On top of a glass lifter's column stand two upright hook plates that take the crane's pull. Each needs bracing sideways, 40 braces a year, because the sling may lean 10° and then pushes with 6.3 kN, 50 mm above the column's top. From the foot of the plate's outer face, the column's top runs outward for 253 mm: 215 mm of flat cross member, then the post, a 38 mm wide tube with 4.76 mm walls and an open top. Two M20 bolt heads, or their nuts, 30 mm across flats, sit on that face 36 mm up and 64 mm apart, and the brace stands midway between them. Everything there is welded and painted, and rained on.

A triangular rib on edge does the job with two weld seams, one up the hook plate and one along the column's top. The bending is greatest at the hook plate and fades outward, so the height falls from 48 mm there to 8 mm at the far end.

If one rib took the whole side push alone, it would see 6.3 kN × 50 mm = 315 N m, or 86 MPa at its root in 9.53 mm plate. S355 carries that easily.

At 236 mm long it reaches past the cross member and across the post's inner wall, where the column is stiffest. The seam along the top ends at that wall, 220 mm out; the rib's last 16 mm hang over the post's open mouth and carry nothing. The plate's thickness leaves about 10 mm to the corners of each bolt head. It is laser-cut with no holes, and the same piece serves left and right.

The model, in build123d:

```python
"""Hook rib, drawn lying flat: x runs outward from the foot of the hook plate, y is up."""

from build123d import *

T10 = 9.53
T16 = 15.88
T25 = 25.4
RIB_H = 48
RIB_END = 265
HOOK_IN = T25 / 2 + 0.4
HOOK_OUT = HOOK_IN + T16


def rounded_outline(corners):
    """A sketch through corners (x, y) or (x, y, radius)."""
    with BuildSketch() as sketch:
        with BuildLine():
            Polyline(*[c[:2] for c in corners], close=True)
        make_face()
        for x, y, r in (c for c in corners if len(c) == 3):
            fillet(sketch.vertices().sort_by_distance((x, y, 0))[0], r)
    face = sketch.face()
    return face if face.normal_at().Z > 0 else -face


with BuildPart() as rib:
    extrude(rounded_outline([(0, 0), (RIB_END - HOOK_OUT, 0), (RIB_END - HOOK_OUT, 8), (0, RIB_H)]), T10)

result = rib.part
```
